Two powered doors of a robot's cargo cabin are driven from above. Design the carrier for their drives. It hangs under a flat deck on four rods and must keep guests' fingers and goods away from motors and leads.

Datum: robot's middle, y rearward, mm; each point on both sides.
- Rods, M4: (180, -120), (70, -202). They hold the carrier's top face 28 below the deck.
- Gear motors on top, shafts down: (153, -134); 2 N m.
- Solenoid locks on top, bolts down: (94, -196); 180 N sideways.
- Crank stops below, M4: (67, -178), (189, -159).
- Crank guards below, M4 screws from underneath: (60, -157), (184, -137).
- Position switches on top: (115, -163), (179, -175).
- Circuit board on top: 96 x 70, centred at (0, -150).
- Cabin posts begin at y = -115, x = 204.
- Indoor use; 2,000 a year.

All the drive parts sit on one level, so one sheet can locate them all. Laser cutting places motors, locks, stops and switches to each other in a single operation, and it costs no tool at 2,000 a year.

The sheet is 2 mm 5052. Flat, it would be limp and leave the drives open to the cabin. I bend up five flanges: one along the front, one across each corner and one along each side. They make it a stiff tray and end 1.5 mm under the deck, so they close the space without fouling it. Reliefs of 1.5 mm at the corners keep neighbouring bends apart.

The rear stays open for leads and cables.

Motor shafts pass through 11 mm holes and lock bolts through 12 mm holes. Board and switches get clinched M3 fasteners, so their screws all go in from above before the plate is hung.

The part in build123d (millimetres):

```python
"""Door drive plate. A tray: its flanges reach up to the middle deck and shut the lower door drives in."""

import math
from build123d import *

WALL = 3
FRONT_SEAM_Y = -112
CLEAR = {3: 3.4, 3.5: 4, 4: 4.5, 5: 5.5, 6: 6.6, 8: 9}  # ISO 273 medium
CLINCH_HOLE = {3: 4.2, 4: 5.4, 5: 6.4}
SHEET = 2
DOOR_HOLES = (86, 60)
DOOR_BOARD_Y = -150
FLOORS = (240, 588)
RUNNER = (20, 3.5)
DECK_TOPS = [floor - WALL - RUNNER[1] for floor in FLOORS]
MIDDLE_T = 4
DRIVE_RISE = 309.5
MIDDLE_UNDER = DECK_TOPS[1] - MIDDLE_T
POST = (12, 30)
POST_Y = (-100, 125)
POST_FRONT = POST_Y[0] - POST[1] / 2
HANGERS = [(x * 180, -120) for x in (-1, 1)] + [(x * 70, -202) for x in (-1, 1)]  # a driver reaches them through the open doors
MOTOR_AT = (153, -134)
CRANK_PIN_AT = (56, -208)
CRANK_SWING = 85
LINK_W = 19
MOTOR_HOLES = [(x, y) for x in (-25, 8) for y in (-9, 9)]
CRANK_STOP, CRANK_STOP_R = (15, 16), (95, 40)  # across and long; along the crank when shut and when open
MAGNET_R = 48
HALL_SCREW = 9
LOCK_HOLES = 19
LOCK_R = 85
BOLT = (7, 8)
BOLT_PLAY = 0.6
FASCIA_PLAN, FASCIA_OUT, FASCIA_RELIEF = [(126.5, -213), (196, -172), (196, FRONT_SEAM_Y - 1)], 4, 1.5  # edge of a drive plate, and the middle of the flanges that stand on it
GUARD_SCREWS = [(60, -157), (184, -137)]
CRANK_ANGLE = math.degrees(math.atan2(CRANK_PIN_AT[1] - MOTOR_AT[1], CRANK_PIN_AT[0] - MOTOR_AT[0]))
HALLS_AT = [(MOTOR_AT[0] + MAGNET_R * math.cos(a), MOTOR_AT[1] + MAGNET_R * math.sin(a)) for a in map(math.radians, (CRANK_ANGLE, CRANK_ANGLE + CRANK_SWING))]
LOCK_MAGNET_AT, LOCK_AT = (tuple(Vector(MOTOR_AT) + Vector(LOCK_R, aside).rotate(Axis.Z, CRANK_ANGLE))[:2] for aside in (0, (LINK_W + BOLT[0]) / 2 + BOLT_PLAY))
SIDES = (-1, 1)
UP = (0, 0, 1)
UNDER_TOP = (Align.CENTER, Align.CENTER, Align.MAX)


def at(x, y, z, way=UP):
    """A place whose z axis points the given way."""
    return Plane((x, y, z), (0, 1, 0) if way[0] else (1, 0, 0), way).location


def corners(pitch, x=0, y=0):
    return [(x + i * pitch[0] / 2, y + j * pitch[1] / 2) for i in SIDES for j in SIDES]


def drill(places, d, depth):
    """Holes that go in against each place's z."""
    with Locations(*places):
        Cylinder(d / 2, depth, align=UNDER_TOP, mode=Mode.SUBTRACT)


def bent(points, t):
    """The section of a bent sheet along its middle line; inside radii are its thickness or a little more."""
    with BuildSketch() as section:
        with BuildLine():
            FilletPolyline(*points, radius=bend_radius(t) + t / 2)
        trace(line_width=t)
    return section.sketch


def bend_radius(t):
    return t if t < 3 else t + 1


def mirrored(piece):
    with BuildPart() as other:
        add(piece)
        mirror(about=Plane.YZ, mode=Mode.REPLACE)
    return other.part


def both_sides(x, *rest):
    return [(side * x, *rest) for side in SIDES]


def level(points, z, way=UP):
    """Places at the points of a plan, all at height z."""
    return [at(x, y, z, way) for x, y in points]


def flange(points, t, plane, start, end):
    """Adds a bent strip, drawn on the plane, between two distances from it."""
    extrude(plane.offset(start) * bent(points, t), amount=end - start, dir=plane.z_dir)


def symmetric(points, r):
    """An outline from the corners of its right half, rounded."""
    with BuildSketch() as outline:
        Polygon(*points, *[(-x, y) for x, y in points[::-1]], align=None)
        fillet(outline.vertices(), r)
    return outline.sketch


MOTOR_FEET = [p for x, y in MOTOR_HOLES for p in both_sides(MOTOR_AT[0] + x, MOTOR_AT[1] + y)]
HALL_FEET = [p for x, y in HALLS_AT for p in both_sides(x - HALL_SCREW, y)]
GUARD_FEET = [(side * x, y) for side in SIDES for x, y in GUARD_SCREWS]
LOCK_FEET = [p for k in SIDES for p in both_sides(*tuple(Vector(LOCK_AT) + Vector(k * LOCK_HOLES / 2, 0).rotate(Axis.Z, CRANK_ANGLE))[:2])]
CRANK_STOPS_AT = [tuple(Vector(MOTOR_AT) + Vector(r, k * (LINK_W + CRANK_STOP[0]) / 2).rotate(Axis.Z, CRANK_ANGLE + swing))[:2] for k, r, swing in zip(SIDES, CRANK_STOP_R, (0, CRANK_SWING))]


def door_drive_holes(top):
    """Cuts the holes for one level's motors, locks, crank stops and guards, Hall switches and board."""
    drill(level(both_sides(*MOTOR_AT), top), 11, SHEET)
    drill(level(both_sides(*LOCK_AT), top), 12, SHEET)
    drill(level([p for stop in CRANK_STOPS_AT for p in both_sides(*stop)], top), CLEAR[4], SHEET)
    drill(level(MOTOR_FEET + LOCK_FEET, top), CLEAR[3], SHEET)
    drill(level(HALL_FEET + corners(DOOR_HOLES, 0, DOOR_BOARD_Y), top), CLINCH_HOLE[3], SHEET)
    drill(level(GUARD_FEET, top), CLINCH_HOLE[4], SHEET)


def edge_plane(start, end):
    """The upright plane across an edge of a plan at its start: x points out of the plan, z back along the edge."""
    along = (Vector(*end) - Vector(*start)).normalized()
    return Plane(start, along.rotate(Axis.Z, -90), -along)


def fascia(start, end, deck, top, lengths=None):
    """A flange bent up on an edge of a plate whose top face lies at deck; lengths, at its foot and at its top, cut it short of the edge's end."""
    plane, middle = edge_plane(start, end), deck - SHEET / 2
    foot, crown = lengths or [math.dist(start, end) - FASCIA_RELIEF] * 2
    with BuildPart() as wall:
        flange([(-SHEET, middle), (FASCIA_OUT, middle), (FASCIA_OUT, top)], SHEET, plane, -foot, -FASCIA_RELIEF)
        if crown < foot:
            with BuildSketch(Plane(start, -plane.z_dir, plane.x_dir)):
                Polygon((foot, deck + 2 * SHEET), (foot, top), (crown, top), align=None)
            extrude(amount=2 * FASCIA_OUT, mode=Mode.SUBTRACT)
    return wall.part


(corner, side, rear), top = FASCIA_PLAN, MIDDLE_UNDER - 1.5 - FLOORS[0] - DRIVE_RISE + SHEET
walls = [fascia(corner, side, SHEET, top), fascia(side, (rear[0], POST_FRONT - 1), SHEET, top)]
with BuildPart() as plate:
    extrude(symmetric(FASCIA_PLAN, 2), amount=SHEET)
    add([fascia(*both_sides(*corner), SHEET, top), *walls, *map(mirrored, walls)])
    door_drive_holes(SHEET)
    drill(level(HANGERS, SHEET), CLEAR[4], SHEET)

result = plate.part
```
